- One of two parallel rails on which the gantry of a desktop router runs fore and aft.
- A linear ball bush for a 20 mm shaft, 80 mm long, rolls on it over 402 mm of travel at up to 67 mm/s.
- Both ends sit in sockets, 20 H7 and 5 mm deep, in aluminium end plates whose inner faces are to stand 490 mm apart. An M6 x 16 screw comes through each socket's floor and reaches 12.5 mm past it.
- A rubber buffer with a 19.5 mm bore grips the shaft at each end.
- Worst load: 230 N down at mid-span, with the carriage over this side and the cutter pulling down. About 135 N of it is the weight of gantry and carriage, which is there in every cut. Finishing cuts are about 10 N.
- Chips and fine dust reach it; users wipe and oil it weekly.
- Nothing is shimmed at assembly, so the two rails of a machine must agree in length.
- 1,600 a year are needed.

Balls rolling on a soft shaft would soon wear tracks in it. Hardened, ground and chromed shafting is sold by the metre to h6, ready for ball bushes, so only the ends need work: sawn, faced, chamfered and tapped.

The length is 490 + 2 x 5 = 500 mm. The shafts stand on the socket floors and so set the distance between the end plates. They are faced to within 0.05 mm, because a difference between the two would pull the base out of square.

Each end has an M6 thread, 15 mm deep, for a screw that reaches 12.5 mm in. The 0.5 mm chamfers lead the shaft into socket and bush.

The shaft is held only at its ends, so it bends. With the ends taken as free to tilt, a 10 N finishing cut adds 10 x 490³/(48 x 206,000 x 7,854) = 0.015 mm. The 135 N of weight bend it far more, by 0.20 mm at mid-span against 0.02 mm at the ends of the travel, and they do so in finishing too: a face cut along the whole travel comes out hollow by up to 0.18 mm. Where that is too much, the dip must be measured and the cutter's path raised by it. At 230 N the shaft bends by 0.35 mm, which only roughing can accept. Stress is no concern: 230 x 490/4/785 = 36 N/mm².

The model, in OpenSCAD:

```openscad
// Y shaft.

$fn = 96;

BASE_L = 520;
PLATE_T = 15;
Y_SHAFT_D = 20;
SOCKET = 5;  // depth of the shafts' seats
Y_SHAFT_L = BASE_L - 2 * (PLATE_T - SOCKET);
M = 6;      // thread at both ends
PITCH = 1;
CORE = 5;
CHAMFER = 0.5;
eps = 0.01;

module bore(d, depth) {
    translate([0, 0, -depth])
        cylinder(d = d, h = depth + eps);
}

// A blind hole that ends in the drill's point.
module drilled(d, depth) {
    rotate_extrude()
        polygon([
            [0, -depth - 0.3 * d],
            [d / 2, -depth],
            [d / 2, eps],
            [0, eps]
        ]);
}

module tapped(m, depth) {
    drilled(CORE, depth + 2 * PITCH);
    bore(m, depth);
}

// Hardened and chromed shafting, h6, for ball bushes; tapped at its foot.
module guide_shaft(d, length, m) {
    difference() {
        rotate_extrude()
            polygon([
                [0, 0],
                [d / 2 - CHAMFER, 0],
                [d / 2, CHAMFER],
                [d / 2, length - CHAMFER],
                [d / 2 - CHAMFER, length],
                [0, length]
            ]);
        rotate([180, 0, 0])
            tapped(m, 2.5 * m);
    }
}

difference() {
    guide_shaft(Y_SHAFT_D, Y_SHAFT_L, M);
    translate([0, 0, Y_SHAFT_L])
        tapped(M, 15);
}
```
